The base carries a 7 kg robot arm and houses its first drive. Datum: centre of the underside, x to the rear, z up.
Below are four M8 bolts at (±102.5, ±102.5) and 8 mm pins at (−78, −106) and (78, 106). On the axis, a reducer with a 115 spigot, 147 flange and twelve M5 on 132 sits at z 191; its grease points face +y and −x at z 167. A 220 turntable runs at z 229.
The motor, 90 square and 112 long, hangs at x 75 from a plate held from below by M5 at x 25 and 50, y ±51, z 130. Two stop buffers, one M3 each, sit 118 degrees either side of the rear, at radius 87, z 207.7, and pass on 24 kN. A connector frame takes M4 at x 127, y ±67, z 32 and 170.
Peak torque is 304 N m about z and 460 N m tipping. Indoors; 1,500 a year.

The motor has to go in from behind, under a deck that carries the reducer. That makes a wide room with a narrower hole above it, so I cast the base in A356 in a steel die, round one sand core.

The barrel is 220 mm across with 13 mm walls, and the foot is 18 mm thick under the bolts. The deck is 10 mm, enough for two diameters of M5 thread. Ledges inside the barrel give the motor plate its faces at z 130.

Behind each buffer stands a cast abutment, 17 degrees long and joined to the wall. Even without the wall, its root of about 26 × 18 mm takes 24 kN at some 50 MPa in shear.

Faces get 1.5 mm of stock. The rim and reducer seat are machined first, and the foot is then cut from them, so the axis stands square. Two plugged 20 mm holes reach the grease points.

The model, in FreeCAD:

```python
"""Base."""

import math
import FreeCAD as App
import Part
from FreeCAD import Vector

J2_HEIGHT = 400
RANGE = dict(J1=(-240, 240))
DRAFT = math.tan(math.radians(1))
STOCK = 1.5
LEAD_IN = 0.5
BASE_WALL = 13
COVER_WALL = 3
PITCH = {3: 0.5, 4: 0.7, 5: 0.8, 6: 1, 8: 1.25}
CLEARANCE = {3: 3.4, 4: 4.5, 5: 5.5, 6: 6.6, 8: 9}
COUNTERBORE = {3: 6.5, 4: 8, 5: 10, 6: 11, 8: 20}


def ring(d, count, start=0, about=(0, 0)):
    """Points on a bolt circle."""
    turns = [math.radians(start + 360 * k / count) for k in range(count)]
    return [(about[0] + d / 2 * math.cos(t), about[1] + d / 2 * math.sin(t)) for t in turns]


def polar(r, angle, about=(0, 0)):
    return ring(2 * r, 1, angle, about)[0]


def grid(us, vs):
    return [(u, v) for u in us for v in vs]


def oblong(u0, u1, v0, v1, r):
    """A rectangle with round corners. Outlines are lists of circles (u, v, r), anticlockwise; a hollow has r < 0."""
    return [(u0 + r, v0 + r, r), (u1 - r, v0 + r, r), (u1 - r, v1 - r, r), (u0 + r, v1 - r, r)]


def sector(radii, half, corner, middle=0):
    """Part of a ring, `half` degrees to each side of `middle`, with radial ends and round corners."""
    inner, outer = [[(*polar(r, middle + s * (half - math.degrees(math.asin(corner / r)))), corner) for s in (1, -1)] for r in (radii[0] + corner, radii[1] - corner)]
    return [(0, 0, radii[1]), outer[0], inner[0], (0, 0, -radii[0]), inner[1], outer[1]]


def grown(circles, by):
    return [(u, v, r + by) for u, v, r in circles]


REDUCER = dict(J1=dict(pcd=132, count=12, body=115))
FOOT_STOPS = grid((-88, 88), [-128.6])
FOOT, FOOT_T, FOOT_R = 245, 19, 20
FOOT_HOLES = grid((-102.5, 102.5), (-102.5, 102.5))
FOOT_DATUM, FOOT_DATUM_H, BLOCK_HOLES = -122, 9, grid([102], (-67, 67))
FOOT_DOWEL = (8, 20)
FOOT_DOWELS = [(-78, -106), (78, 106)]
SILL_Z, SILL_MOUNTS = 10, grid([112], (-47, 47))
BARREL_R, BASE_TOP, SKIRT_R, SKIRT_TOP = 110, 228, 119, 40
BLOCK_Y, BLOCK_X, BLOCK_TOP, REAR_X, REAR_TOP = 78, 114, 221, 127, 194
J1_SEAT, DECK_T, LEDGE_Z, SUMP_Z, SUMP_D = 191, 10, 130, 5.5, 206
J1_PLATE_SCREWS = grid((25, 50), (-51, 51))
LEDGE_ENDS = J1_PLATE_SCREWS[1::2]
BOTTOM_SCREWS = ring(194, 6, 30)
FRAME_SCREWS = grid((-67, 67), (32, 170))
BASE_EARTHS = [(-67, 88), (67, 88), (-67, 66)]
TABLE_BOTTOM = -171
NIPPLE_HOLE = 20
PLUG_SEAT_D = 25
OVERRUN = 1
BUFFER = dict(J1=dict(radii=(79, 95), span=16, height=10))  # the span is in degrees
POCKET_CORNER = 4.5
STOP_RING_T = 19
STOP_RING_PLAY = 0.8
FINGER_HALF = 14
STOP_RING_Z = TABLE_BOTTOM - STOP_RING_PLAY - STOP_RING_T
LUG_HALF = 21
DOG_SWING = 180 - LUG_HALF - FINGER_HALF
J1_BUFFER_AT = RANGE["J1"][1] + OVERRUN - DOG_SWING + FINGER_HALF + BUFFER["J1"]["span"] / 2  # to each side of the rear
J1_BUFFER_Z, ABUTMENT_SPAN = J2_HEIGHT + STOP_RING_Z - 1.5, 16
ORIGIN_PIN = 6
J1_PIN = (-103, 0)


def normal(way):
    """The direction of `way`, such as "-Y"."""
    return Vector(*(float(way[0] + "1") * (a == way[1]) for a in "XYZ"))


def on(axis, level, u, v):
    """A point at `level` along an axis. It has the two other coordinates in the order x, y, z."""
    return dict(X=Vector(level, u, v), Y=Vector(u, level, v), Z=Vector(u, v, level))[axis]


def arcs(circles, grow=0):
    """Start, middle and end of each arc of the line that runs taut round the circles."""
    circles = grown(circles, grow)
    normals = [math.atan2(b[1] - a[1], b[0] - a[0]) - math.acos(round((a[2] - b[2]) / math.dist(a[:2], b[:2]), 13)) for a, b in zip(circles, circles[1:] + circles[:1])]
    found = []
    for k, (u, v, r) in enumerate(circles):
        sweep = (normals[k] - normals[k - 1]) % math.tau - math.tau * (r < 0)
        found.append([(u + r * math.cos(normals[k - 1] + f * sweep), v + r * math.sin(normals[k - 1] + f * sweep)) for f in (0, 0.5, 1)])
    return found


def closed(corners):
    """A closed wire through corners that are either one point or the three points of an arc."""
    edges = []
    for before, corner in zip(corners[-1:] + corners, corners):
        if before[-1].distanceToPoint(corner[0]) > 1e-6:
            edges.append(Part.LineSegment(before[-1], corner[0]).toShape())
        if len(corner) == 3:
            edges.append(Part.Arc(*corner).toShape())
    return Part.Wire(edges)


def outline(circles, axis, level, grow=0):
    if len(circles) == 1:
        u, v, r = circles[0]
        return Part.Wire([Part.Circle(on(axis, level, u, v), normal("+" + axis), r + grow).toShape()])
    return closed([[on(axis, level, *p) for p in arc] for arc in arcs(circles, grow)])


def prism(circles, axis, start, end, draft=0, edge=0):
    """An outline drawn along an axis. It has its size at `end`, is wider by the draft at `start`, and `edge` rounds the end."""
    if draft:
        first = outline(circles, axis, start, draft * abs(end - start))
        body = Part.makeLoft([first, outline(circles, axis, end)], True, True)
    else:
        body = Part.Face(outline(circles, axis, start)).extrude(normal("+" + axis) * (end - start))
    if edge:
        k = "XYZ".index(axis)
        body = body.makeFillet(edge, [e for e in body.Edges if abs(e.CenterOfMass[k] - end) < 1e-4])
    return body


def turned(profile, corner=0):
    """A profile (r, z) revolved about z."""
    points = [Vector(r, 0, z) for r, z in profile]
    corners = []
    for k, p in enumerate(points):
        if corner and p.x > 0:
            a = (points[k - 1] - p).normalize()
            b = (points[(k + 1) % len(points)] - p).normalize()
            half = a.getAngle(b) / 2
            reach = corner / math.tan(half)
            middle = p + (a + b).normalize() * (corner / math.sin(half) - corner)
            corners.append([p + a * reach, middle, p + b * reach])
        else:
            corners.append([p])
    return Part.Face(closed(corners)).revolve(Vector(0, 0, 0), Vector(0, 0, 1), 360)


def tap_drill(m, depth):
    """Diameter and full depth of the hole under a thread."""
    pitch = PITCH[m]
    return round(m - pitch + 0.01, 1), depth + 2 * pitch


def drill_point(d):
    return d / 2 * math.tan(math.radians(20))


def holes(way, level, points, profile):
    """A turned profile at each point of a face that looks along `way`."""
    hole = turned(profile)
    turn = App.Rotation(Vector(0, 0, 1), normal(way))
    return [hole.transformed(App.Placement(on(way[1], level, *p), turn).toMatrix()) for p in points]


def flat(way, level, circles, rise=STOCK, island=None):
    """A face milled from `rise` above it."""
    end = level + float(way[0] + "1") * (rise + 0.5)
    room = prism(circles, way[1], level, end)
    if island:
        room = room.cut(prism(island, way[1], level, end))
    return [room]


def bore(way, level, at, d, depth, fit=False):
    """A fit is held to IT7, and has a lead-in."""
    r, lead = d / 2, LEAD_IN * fit
    return holes(way, level, [at], [(0, -depth), (r, -depth), *([(r, -lead)] if lead else []), (r + lead, 0), (0, 0)])


def drill(way, level, points, d, depth):
    return holes(way, level, points, [(0, -depth - drill_point(d)), (d / 2, -depth), (d / 2, 1), (0, 1)])


def tap(way, level, points, m, depth):
    d, full = tap_drill(m, depth)
    return holes(way, level, points, [(0, -full - drill_point(d)), (d / 2, -full), (d / 2, -depth), (m / 2, -depth), (m / 2, 1), (0, 1)])


def spot(way, level, points, d, rise):
    """A counterbore or spot face, whose floor is at `level`."""
    return holes(way, level, points, [(0, 0), (d / 2, 0), (d / 2, rise), (0, rise)])


def flange_holes(joint, about=(0, 0)):
    unit = REDUCER[joint]
    return ring(unit["pcd"], unit["count"], 90, about)


def either_side(r, angle, middle=0):
    return [polar(r, middle + s * angle) for s in (1, -1)]


def buffer_radius(joint):
    return sum(BUFFER[joint]["radii"]) / 2


PORT_Z = dict(J1=-24)
PLUG_WALL = 2 * COVER_WALL
J1_ACCESS = [(way, level, (0, J1_SEAT + PORT_Z["J1"])) for way, level in (("+Y", 102.8), ("-X", -102.8))]


def access_holes(places, rise):
    return [cut for way, level, at in places for cut in (spot(way, level, [at], PLUG_SEAT_D, rise), drill(way, level, [at], NIPPLE_HOLE, PLUG_WALL + 1.5))]


PRINT = 20  # cores reach so far out of a casting
ABUTMENT_AT, ABUTMENT_TOP = J1_BUFFER_AT + (BUFFER["J1"]["span"] + ABUTMENT_SPAN) / 2, J1_BUFFER_Z + BUFFER["J1"]["height"]
TROUGH = 74, BARREL_R - BASE_WALL + STOCK  # the mill's way between reducer and wall


def base_outside():
    foot = prism(oblong(-FOOT / 2, FOOT / 2, -FOOT / 2, FOOT / 2, FOOT_R), "Z", -STOCK, FOOT_T, draft=2 * DRAFT, edge=3)
    height = BASE_TOP + STOCK
    base = foot.multiFuse([
        prism(oblong(-50, 50, -FOOT / 2 - 2, FOOT / 2 + 2, 3), "Z", -STOCK, FOOT_T - 4, draft=2 * DRAFT),
        turned([(0, 0), (SKIRT_R + 1, 0), (SKIRT_R, SKIRT_TOP), (BARREL_R + 2, SKIRT_TOP + 7), (BARREL_R - 5, SKIRT_TOP + 40), (0, SKIRT_TOP + 40)], 6),
        Part.makeCone(BARREL_R + 0.7 * DRAFT * height, BARREL_R, height),
        prism(oblong(40, BLOCK_X, -BLOCK_Y + 1, BLOCK_Y - 1, 4), "Z", 100, BLOCK_TOP, draft=0.7 * DRAFT, edge=2),
        prism(oblong(40, REAR_X + STOCK, -BLOCK_Y, BLOCK_Y, 3), "Z", -STOCK, REAR_TOP, draft=0.7 * DRAFT)])
    return base.cut(Part.makeBox(10, 400, 400, Vector(REAR_X, -200, -10))).removeSplitter()


def base_rooms():
    inside, under, hole = BARREL_R - BASE_WALL, J1_SEAT - DECK_T, REDUCER["J1"]["body"] / 2 - 2
    core = turned([(0, -PRINT), (90, -PRINT), (90, 11), (inside + 8, 11), (inside + 8, 32), (inside + 1, 44), (inside, under), (hole, under),
                   (hole, J1_SEAT + STOCK), (74.5, J1_SEAT + STOCK), (79.5, J1_SEAT - 2), (inside, J1_SEAT - 2), (inside, BASE_TOP + PRINT), (0, BASE_TOP + PRINT)], 3)
    room = core.multiFuse([
        prism(oblong(-BLOCK_Y + BASE_WALL, BLOCK_Y - BASE_WALL, 12, under - 1, 6), "X", 50, REAR_X - 11, edge=4),
        prism(oblong(-60, 60, 10, under - 3, 6), "X", 60, REAR_X + PRINT),
        prism(oblong(40, BLOCK_X - 9, 10 - BLOCK_Y, BLOCK_Y - 10, 6), "Z", J1_SEAT + 2, BLOCK_TOP - 9, edge=3)]).removeSplitter()
    for s in (-1, 1):  # ledges for the motor plate
        room = room.cut(prism(oblong(10, 62, *sorted((s * 42, s * 115)), 8), "Z", LEDGE_Z + 1, LEDGE_Z + 10, edge=3))
        room = room.cut(prism([(x, s * y, 6) for x, y in LEDGE_ENDS], "Z", LEDGE_Z - STOCK, LEDGE_Z + 2))
    for s in (-1, 1):  # a ledge for each buffer, and the abutment behind it
        radii = BUFFER["J1"]["radii"][0], BARREL_R
        room = room.cut(prism(sector(radii, (BUFFER["J1"]["span"] + ABUTMENT_SPAN) / 2 + 1, 3, s * (J1_BUFFER_AT + ABUTMENT_SPAN / 2)), "Z", under + 5, J1_BUFFER_Z + STOCK))
        room = room.cut(prism(sector(radii, ABUTMENT_SPAN / 2 + 1, 3, s * ABUTMENT_AT), "Z", J1_BUFFER_Z, ABUTMENT_TOP + STOCK))
    return room.removeSplitter()


BASE_CUTS = [
    flat("-Z", 0, oblong(-135, 145, -135, 135, 26), island=[(0, 0, 80)]),
    bore("-Z", 0, (0, 0), SUMP_D + 1, SUMP_Z),
    tap("-Z", SUMP_Z, BOTTOM_SCREWS, 4, 8),
    *[flat("-Z", LEDGE_Z, [(x, s * y, 7) for x, y in LEDGE_ENDS]) for s in (-1, 1)],
    tap("-Z", LEDGE_Z, J1_PLATE_SCREWS, 5, 12),
    *[flat("-Z", FOOT_DATUM_H, oblong(x - 26, x + 26, FOOT_DATUM - 20, FOOT_DATUM, 9), FOOT_DATUM_H) for x, _ in FOOT_STOPS],  # reference edges
    drill("-Z", 0, FOOT_DOWELS, FOOT_DOWEL[0], 12),
    tap("-Z", 0, SILL_MOUNTS, 4, SILL_Z + 2),
    flat("+Z", BASE_TOP, [(0, 0, BARREL_R + 6)], island=[(0, 0, BARREL_R - BASE_WALL - 5)]),
    flat("+Z", J1_SEAT, [(0, 0, 78)], island=[(0, 0, 52)]),
    *[flat("+Z", level, sector(TROUGH, span / 2 + 4, POCKET_CORNER, s * middle), BASE_TOP - level)
      for level, span, middle in ((ABUTMENT_TOP, ABUTMENT_SPAN, ABUTMENT_AT), (J1_BUFFER_Z, BUFFER["J1"]["span"], J1_BUFFER_AT - 4)) for s in (-1, 1)],
    drill("+Z", BASE_TOP, [J1_PIN], ORIGIN_PIN, 8),
    tap("+Z", BLOCK_TOP, BLOCK_HOLES, 5, 5),  # for the user's cable clips
    bore("+Z", J1_SEAT, (0, 0), REDUCER["J1"]["body"], DECK_T + 1, fit=True),
    tap("+Z", J1_SEAT, flange_holes("J1"), 5, DECK_T + 2),
    spot("+Z", FOOT_T - 1, FOOT_HOLES, COUNTERBORE[8], 2),
    tap("+Z", FOOT_T, [(70, -112)], 4, 8),  # for the site's earth lead
    drill("-Z", 0, FOOT_HOLES, CLEARANCE[8], FOOT_T - 0.5),
    *access_holes(J1_ACCESS, 9),
    tap("+Z", J1_BUFFER_Z, either_side(buffer_radius("J1"), J1_BUFFER_AT), 3, 9),
    drill("-Y", -BARREL_R, [(0, BASE_TOP - 3.5)], 3, 1),  # origin mark
    tap("+X", REAR_X, FRAME_SCREWS + BASE_EARTHS, 4, 8)]

piece = base_outside().cut(base_rooms())
for cut in BASE_CUTS:
    piece = piece.cut(cut)

result = piece.removeSplitter()
Part.show(result)
```
